Two wet rollers scrub under a hood, and the rear one throws spray backwards. Close the gap between the hood and the floor behind it.
- The hood's rear wall has a downward groove along its whole 336 mm: 1.6 mm wide, its mouth 13 mm and its root 20 mm above the floor.
- The roller's bristles come within 4 mm of the groove's middle plane.
- Normally it should clear the floor, so that it neither drags nor smears. As the bristles wear, the hood sinks by up to 5 mm, and contact must then do no harm.
- Air has to get in underneath.
- Water, detergent and grit.
- 1,000 a year.

Because the hood sinks as the brushes wear, whatever hangs low enough to stop the spray will touch the floor one day. It has to bend, so I use natural rubber.

The part is a strip, 335 × 18 × 2 mm, die-cut from sheet, with notches in its lower edge. At 2 mm it is 0.4 mm thicker than the groove, so the groove grips it while adhesive holds it for good. 7 mm sit in the groove and 11 mm hang free.

The lower edge stops 2 mm above the floor. That turns back spray and litter but lets air in. After 2 mm of wear the edge starts to touch and folds back.

Half its thickness is 1 mm, so 3 mm remain to the bristles. The length leaves 0.5 mm at each end of the hood, so that the strip does not stick out. A plain lower edge misses a need: from 2 mm of wear on, it lies on the floor and shuts out the air. So the edge has 12 evenly spaced notches, 2 mm wide and 7 mm high. With the hood 5 mm down, they still reach 9 - 5 = 4 mm above the floor. The price is that 12 × 2 = 24 mm of the 335 mm, or 7%, lets some spray through low down.

The model, in build123d:

```python
"""Rear skirt."""

import math
from build123d import *

Z = Vector(0, 0, 1)
CUT = Mode.SUBTRACT
HOOD_HALF = 168
HOOD_Y = (-178, 12)


def level(z):
    """Sketch plane in x and y."""
    return Plane.XY.offset(z)


def frontal(y):
    """Sketch plane in x and z that looks to the front."""
    return Plane.XZ.offset(-y)


def outline(corners, inset=0):
    """Sketch of a polygon of (u, v) or (u, v, corner radius); inset moves all edges inward, or each by its own amount."""
    spots, n = [Vector(c[0], c[1]) for c in corners], len(corners)
    hand = math.copysign(1, sum(spots[k - 1].cross(spots[k]).Z for k in range(n)))
    insets = inset if isinstance(inset, list) else [inset] * n
    ways = [(spots[(k + 1) % n] - spots[k]).normalized() for k in range(n)]
    turns = []
    for k, corner in enumerate(corners):
        a, b, da, db = ways[k - 1], ways[k], insets[k - 1] * hand, insets[k] * hand
        sine = a.cross(b).Z
        tip = spots[k] + ((b * da - a * db) / sine if abs(sine) > 1e-9 else Z.cross(a) * da)
        if len(corner) < 3 or not corner[2]:
            turns.append([tip])
            continue
        radius, half = max(corner[2] - math.copysign(1, sine) * (da + db) / 2, 0.5), math.atan2(abs(sine), a.dot(b)) / 2
        run = radius * math.tan(half)
        turns.append([tip - a * run, tip + (b - a).normalized() * radius * (1 / math.cos(half) - 1), tip + b * run])
    edges = []
    for before, turn in zip(turns[-1:] + turns, turns):
        if (turn[0] - before[-1]).length > 1e-6:
            edges.append(Edge.make_line(before[-1], turn[0]))
        if len(turn) == 3:
            edges.append(Edge.make_three_point_arc(*turn))
    face = Face(Wire(edges))
    return face if face.normal_at().Z > 0 else -face


def panel(u0, u1, v0, v1, r=0, inset=0):
    """Sketch of a rectangle with round corners."""
    return outline([(u0, v0, r), (u1, v0, r), (u1, v1, r), (u0, v1, r)], inset)


def pad(x, y, z, r=0, mode=Mode.ADD):
    """An upright block between the given limits."""
    extrude(level(z[0]) * panel(*x, *y, r), z[1] - z[0], mode=mode)


SKIRT_THICK = 2
REAR_FLAP_X, REAR_FLAP_Y, REAR_FLAP_Z = (0.5 - HOOD_HALF, HOOD_HALF - 0.5), HOOD_Y[1], (2, 20)
FLAP_NOTCH = (2, 7)
x = REAR_FLAP_X
y = REAR_FLAP_Y
z = REAR_FLAP_Z
notches = 12  # they let air in when the brushes are worn and the edge lies on the floor

with BuildPart() as part:
    extrude(frontal(y + SKIRT_THICK / 2) * panel(*x, *z), SKIRT_THICK)
    for k in range(notches):
        middle = x[0] + (x[1] - x[0]) * (k + 0.5) / notches
        pad((middle - FLAP_NOTCH[0] / 2, middle + FLAP_NOTCH[0] / 2), (y - SKIRT_THICK, y + SKIRT_THICK), (z[0], z[0] + FLAP_NOTCH[1]), mode=CUT)

result = part.part
```
